This pinion passes a small brushed motor's torque to a gear train: 0.035 N m in work, 0.096 N m when stalled, at up to 5,700 rpm in grease. The motor's shaft is 3.175 mm with a flat over its last 4.5 mm, 2.8 mm across; the mating wheel has 34 teeth, module 0.6, 20 degrees, profile shift -0.3, is 3.6 mm wide, and stands 14.4 mm off the shaft, starting 0.45 mm in from the shaft's end. Production is 20,000 a year.

With 14.4 mm between centres, 34 teeth on the wheel leave 14 here. So few teeth would be undercut at 20 degrees without a shift of at least 0.18; the +0.3 that matches the wheel avoids it and thickens the roots.

The pinion is 4.5 mm wide, the length of the shaft's flat, and overlaps the wheel by 0.45 mm at each side. The bore is 3.25 mm with a flat 1.25 mm from the axis, so it slips on and is bonded. A press fit would leave the sintered ring in constant tension; here the flat drives and the bond only keeps it in place. A chamfer at one mouth helps it onto the shaft.

Pressing round a flatted core rod gives teeth and flat together, and hardening suits the fastest mesh in the train. The wall under the teeth is 2 mm.

The part in OpenSCAD (millimetres):

```openscad
// Motor pinion.

$fn = 96;

LEAD_IN = 0.3;
MODULE = 0.6;
PRESSURE_ANGLE = 20;
BACKLASH = 0.12;
PINION_TEETH = 14;
PINION_SHIFT = 0.3;
PINION_W = 4.5;
PINION_BORE = 3.25;  // slips over the motor's flatted shaft, and is bonded
PINION_FLAT = 1.25;

FLANK_STEPS = 15;
ROOT_STEPS = 12;
eps = 0.01;

function polar(r, angle, x = 0) = [x + r * cos(angle), r * sin(angle)];

function turned(p, angle) = [
    p.x * cos(angle) - p.y * sin(angle),
    p.x * sin(angle) + p.y * cos(angle)
];

// A round with a flat toward +y.
module flatted(d, flat) {
    difference() {
        circle(d = d);
        translate([-d / 2, flat]) square(d);
    }
}

// Involute teeth with round roots; one tooth points along x.
module gear_outline(teeth, shift = 0) {
    pitch_r = MODULE * teeth / 2;
    base_r = pitch_r * cos(PRESSURE_ANGLE);
    tip_r = pitch_r + MODULE * (shift + 1);
    foot_r = pitch_r + MODULE * (shift - 1);
    root_r = pitch_r + MODULE * (shift - 1.25);
    thick = MODULE * (PI / 2 + 2 * shift * tan(PRESSURE_ANGLE)) - BACKLASH / 2;

    function roll(r) = acos(min(base_r / r, 1));
    function half_angle(r) =
        (thick / 2 / pitch_r + tan(PRESSURE_ANGLE) - tan(roll(r))) * 180 / PI
        - PRESSURE_ANGLE + roll(r);

    radii = [for (k = [0:FLANK_STEPS]) foot_r + (tip_r - foot_r) * k / FLANK_STEPS];

    // the root's arc runs from foot to foot through root_r
    foot = polar(foot_r, 180 / teeth - half_angle(foot_r));
    depth = foot.x - root_r;
    arc_r = (foot.y * foot.y + depth * depth) / (2 * depth);
    sweep = atan2(foot.y, arc_r - depth);

    tooth = concat(
        [for (r = radii) polar(r, -half_angle(r))],
        [polar(tip_r, 0)],
        [for (k = [FLANK_STEPS:-1:0]) polar(radii[k], half_angle(radii[k]))],
        [for (k = [1:ROOT_STEPS - 1])
            turned(polar(-arc_r, sweep * (1 - 2 * k / ROOT_STEPS), root_r + arc_r), 180 / teeth)]
    );

    polygon([for (k = [0:teeth - 1]) for (p = tooth) turned(p, 360 * k / teeth)]);
}

difference() {
    linear_extrude(PINION_W) gear_outline(PINION_TEETH, PINION_SHIFT);
    translate([0, 0, -eps])
        linear_extrude(PINION_W + 2 * eps) flatted(PINION_BORE, PINION_FLAT);
    // lead-in around the bore and its flat
    hull() {
        translate([0, 0, PINION_W - LEAD_IN - eps])
            linear_extrude(eps) flatted(PINION_BORE, PINION_FLAT);
        translate([0, 0, PINION_W])
            linear_extrude(eps) flatted(PINION_BORE + 2 * LEAD_IN, PINION_FLAT + LEAD_IN);
    }
}
```
